The floor between a robot's base and its upper body. Datum: the base's centre, x left, y back.

- Rests on four posts at (±118, ±125), held by M6 screws.
- Carries a mast with a 124 mm square foot, held by M8 bolts and nuts at (±50, 8) and (±50, 108). About 11 kg stands on it, and a push can load it with 56 N m.
- M4 screws from below hold equipment carriers at (±98, ±70) and (±70, -98); M4 screws from above hold brackets at (±180, -10), (±17, 180) and 187 mm out at 152° and 208° from the front. A resistor needs M3 at (-149.3, -69.9) and (-170.7, -30.2).
- Plugs up to 13 x 11 mm pass at (±148, 42), (145, -78), (92, -138) and (-125, 98).
- The skin's inner radius is 202 mm. Two forks on it slide over the rim at ±30° from the front.
- 300 a year.

Loose nuts would need a second hand on the far side, so the plate holds the M3 and M4 threads itself. In 6.35 mm steel an M4 thread has nine turns. The same thickness deals with the mast: if only the foot's width less two bolt holes, 106 mm, carried half of the 56 N m, the stress would be about 40 MPa.

Steel makes the plate heavy, about 6 kg. Aluminium would save 4 kg, but this weight lies low in the robot and helps it stand.

The outline is a plain disc of 196 mm radius. It stays 6 mm inside the skin, and its round edge is the same wherever the forks slide on. Posts and mast have clearance holes of 6.6 and 9 mm. The five cable ways are 24 mm, so that a rubber grommet fits and the plug still passes.

A laser cuts the disc and its larger holes from one flat sheet; the threads' holes, too small for the laser in this thickness, are drilled and tapped in a jig, and zinc plating follows.

The part in CadQuery (millimetres):

```python
"""Upper plate."""

import math
import cadquery as cq

HEAVY = 6.35
CLEAR = {2: 2.4, 2.5: 2.9, 3: 3.4, 4: 4.5, 5: 5.5, 6: 6.6, 8: 9}
UPPER_R = 196
POST_SPOTS = [(x, y) for x in (-118, 118) for y in (-125, 125)]
BRACKET_R = 187
HIGH_BRACKETS = (152, 208)
FRONT_BRACKETS = [(-180, -10), (180, -10)]
RELEASE_SCREWS = [(-17, 180), (17, 180)]
CHASSIS_WAY, WAY_D = (-125, 98), 24
UPPER_WAYS = [(148, 42), (-148, 42), (145, -78), (92, -138), CHASSIS_WAY]
RESISTOR_AT = (-160, -50)
RESISTOR_HOLES = [(10.7, 19.85), (-10.7, -19.85)]
BAY_TURNS = {"left": 0, "right": 180, "front": -90}
CARRIER_SCREWS = [(98, -70), (98, 70)]
PAN_Y = 58
MAST_BOLTS = 100


def rim(radius, degrees):
    """A point of the base, measured from the front toward +x."""
    return radius * math.sin(math.radians(degrees)), -radius * math.cos(math.radians(degrees))


def corners(size, edge):
    return [(a * (size[0] / 2 - edge), b * (size[1] / 2 - edge)) for a in (-1, 1) for b in (-1, 1)]


def turned(spot, degrees):
    """The spot, turned about the centre of the plate."""
    c, s = math.cos(math.radians(degrees)), math.sin(math.radians(degrees))
    return spot[0] * c - spot[1] * s, spot[0] * s + spot[1] * c


RESISTOR_SCREWS = [(RESISTOR_AT[0] + x, RESISTOR_AT[1] - y) for x, y in RESISTOR_HOLES]
MAST_HOLES = corners((MAST_BOLTS, MAST_BOLTS), 0)
CARRIER_HOLES = [turned(spot, turn) for turn in BAY_TURNS.values() for spot in CARRIER_SCREWS]

result = (
    cq.Workplane("XY")
    .circle(UPPER_R)
    .extrude(HEAVY)
    .faces(">Z")
    .workplane(origin=(0, 0, 0))
    .pushPoints(UPPER_WAYS)
    .hole(WAY_D)
    .pushPoints(POST_SPOTS)
    .hole(CLEAR[6])
    .pushPoints([(x, PAN_Y + y) for x, y in MAST_HOLES])
    .hole(CLEAR[8])
    .pushPoints([rim(BRACKET_R, a) for a in HIGH_BRACKETS] + FRONT_BRACKETS + RELEASE_SCREWS + CARRIER_HOLES)
    .hole(4)
    .pushPoints(RESISTOR_SCREWS)
    .hole(3)
)
```
